- Magnet body of a spring-applied motor brake: springs push an armature away from it, and a coil pulls it back.
- Datum: its seat, a round recess 152.1 mm across and 2 deep.
- Four M6 screws, on a 135 mm circle at 45° to the vertical, clamp it down through guide sleeves, 10 mm outside and 20.3 long, which stand on its armature side and pass through the armature.
- A 48 mm shaft turns through the middle.
- The armature is a steel disc 152 mm across with a 64 mm bore. Its face stands 38.3 mm from the datum when the brake is shut, after a stroke of 0.3 mm.
- Eight springs, 11 mm outside and 27 long as fitted, push with 285 N each.
- The potted coil is 84.4 inside, 117.6 outside and 26 long; its two 1.8 mm leads leave at the top.
- Two 6 mm springs stand on the armature side, 70 mm to each side and 12.5 below centre.
- 600 a year.

The coil must beat 8 x 285 = 2,280 N across 0.3 mm, so the body has to carry flux well. Soft S235 does, and it turns easily from bar.

The body is 152 mm across and 38 long. A groove 84 to 118 mm across and 28 deep takes the coil and leaves two ring poles. The inner pole, 62 to 84 mm, is the tighter one, with about 1.3 T at pull-in. The 10 mm floor has 2,640 mm² where the flux turns into it, slightly more than that pole, so it is no bottleneck.

The springs share the screws' 135 mm circle, each 22.5° from a screw. There an 11.5 mm pocket leaves 2.75 mm of steel both to the groove and to the outside. Pockets are 26.7 mm deep, the fitted length less the stroke. A 6 mm radial hole brings out the leads. The face is left plain under the two small springs.

The part in CadQuery (millimetres):

```python
"""Brake body."""

from math import cos, radians, sin
import cadquery as cq

BRAKE_AT, BRAKE_LONG, BRAKE_D, BRAKE_BORE, AIR_GAP = 12, 38, 152, 62, 0.3
COIL_GROOVE, BRAKE_CIRCLE, BRAKE_LEAD_AT = (84, 118, 28), 135, 27
ARMATURE_THICK = 10
LINING_THICK = 10
ARMATURE_AT = BRAKE_AT + BRAKE_LONG + AIR_GAP
LINING_AT = ARMATURE_AT + ARMATURE_THICK
COUNTER_PLATE_AT = LINING_AT + LINING_THICK
SLEEVE = (6.6, 10, COUNTER_PLATE_AT - BRAKE_AT - BRAKE_LONG)
BRAKE_SCREWS = [(BRAKE_CIRCLE / 2 * cos(radians(a)), BRAKE_CIRCLE / 2 * sin(radians(a))) for a in (45, 135, 225, 315)]
BRAKE_SPRINGS = [(BRAKE_CIRCLE / 2 * cos(radians(a + b)), BRAKE_CIRCLE / 2 * sin(radians(a + b))) for a in (0, 90, 180, 270) for b in (-22.5, 22.5)]
SPRING = dict(wire=2.2, outer=11, active_coils=8, free_length=33.5, fitted_length=27)
SPRING_POCKET = (11.5, SPRING["fitted_length"] - AIR_GAP)

LEAD_HOLE = 6

coil_groove = (
    cq.Workplane("XY", origin=(0, 0, BRAKE_LONG))
    .circle(COIL_GROOVE[1] / 2)
    .circle(COIL_GROOVE[0] / 2)
    .extrude(-COIL_GROOVE[2])
)
lead_hole = (
    cq.Workplane("XZ", origin=(0, BRAKE_D / 2, BRAKE_LEAD_AT - BRAKE_AT))
    .circle(LEAD_HOLE / 2)
    .extrude(20)
)

body = (
    cq.Workplane("XY")
    .circle(BRAKE_D / 2)
    .circle(BRAKE_BORE / 2)
    .extrude(BRAKE_LONG)
    .edges("%CIRCLE")
    .chamfer(0.5)
    .faces(">Z")
    .workplane(origin=(0, 0, 0))
    .tag("top")
    .pushPoints(BRAKE_SCREWS)
    .hole(SLEEVE[0])
    .workplaneFromTagged("top")
    .pushPoints(BRAKE_SPRINGS)
    .hole(*SPRING_POCKET)
    .cut(coil_groove)
    .cut(lead_hole)
)

result = body
```
